Design the plain side wall of a battery drawer's bay. An 18 kg module, 599 mm long and 113 mm high, slides past it. When the case stands on its side, the module lies on this wall.

The wall stands between a floor 1.5 mm thick and a roof 1.2 mm thick, 115 mm apart. Both have five slots in line, 10.5 mm long, 1.5 mm wide and 130 mm apart. Nothing may stand out beyond floor or roof.

From the middle slot there is room for 289.5 mm toward the front and 299 mm toward the rear. The case is indoors and dry. Five walls go into each pack: 20,000 a year.

Slots above and below can hold the wall without screws, so a flat plate with tabs is enough. It is 578 mm long and 115 mm high. Five tabs on each long edge, 10 mm wide and 1.2 mm high, end flush with the roof and inside the floor.

Galvanised steel 1 mm thick enters the 1.5 mm slots easily. With the case on its side, 180 N spread over a 115 mm span gives a stress of about 27 MPa: (180 × 115 / 8) / (578 × 1² / 6). Each of the ten tabs carries about 18 N.

At 20,000 a year a blanking die pays, and the plate leaves it in one stroke. The zinc makes painting unnecessary. The outline is symmetrical, so the plate cannot be fitted the wrong way round.

The model, in CadQuery:

```python
"""Guide plate, drawn lying flat: x runs along the bay and y from floor to roof, from the middle of one face, in line with the middle slots."""

import cadquery as cq

HEIGHT = 130
SKIN, PANEL = 1.5, 1.2  # floor and the case's top cover; roof of the bay
INNER_H = HEIGHT - 2 * SKIN
SPINE_H = 12
WALL_T, WALL_H = 1, INNER_H - SPINE_H  # the plate without its tabs
TAB_W = 10
GUIDE_L = 578
GUIDE_TABS = 5
GUIDE_PITCH = 130

result = (
    cq.Workplane("XY")
    .rect(GUIDE_L, WALL_H)
    .extrude(WALL_T)
    .rarray(GUIDE_PITCH, 1, GUIDE_TABS, 1)
    .rect(TAB_W, WALL_H + 2 * PANEL)
    .extrude(WALL_T)
)
```
